A round hatch in a vehicle's load deck must not sag when cargo is set on it. Two ribs underneath stiffen it; this is one of them.

- The hatch is a 3 mm aluminium disc, 490 mm across, screwed down round an opening of 420 mm.
- The ribs lie parallel, with their middles 70 mm either side of the hatch's centre.
- Up to 1 kN may stand on the middle of the hatch, shared by both ribs.
- The hatch lifts straight out, so the ribs must pass the opening with a few millimetres to spare.
- Below the middle of the hatch 100 mm are free of cables.
- 40 ribs a year.

Under 1 kN the bare disc would sink about 5 mm, even with its edge clamped. A sawn length of 20 x 40 box tube with 2 mm walls, on edge and welded to the disc, cures that with no tooling. 6063 aluminium is the usual alloy for such tube and welds to the hatch.

Each rib takes 500 N over a chord of 396 mm: 500 x 396 / 4 = 49.5 N m. The tube's section modulus is 2,220 mm³, so the stress is 22 MPa, low enough for metal softened by welding. It bends by 0.2 mm.

The length follows from the opening. At 370 mm the outer corners lie on a radius of √(185² + 80²) = 202 mm, which leaves 8 mm to the opening's edge. The last 13 mm to the rim are bridged by the disc alone. The 40 mm depth uses less than half the free height.

CAD program (FreeCAD, mm):

```python
"""Hatch rib."""

import FreeCAD as App
import Part
from FreeCAD import Vector

TUBE = 40
TUBE_WALL = 2
DECK_RIB_W = 20
HATCH_RIB_L = 370


def box_tube(length, width):
    """Along x, with its top at z = 0."""
    outer = Part.makeBox(length, width, TUBE, Vector(-length / 2, -width / 2, -TUBE))
    inner = Part.makeBox(
        length + 2,
        width - 2 * TUBE_WALL,
        TUBE - 2 * TUBE_WALL,
        Vector(-length / 2 - 1, -width / 2 + TUBE_WALL, -TUBE + TUBE_WALL),
    )
    return outer.cut(inner)


result = box_tube(HATCH_RIB_L, DECK_RIB_W)
Part.show(result)
```
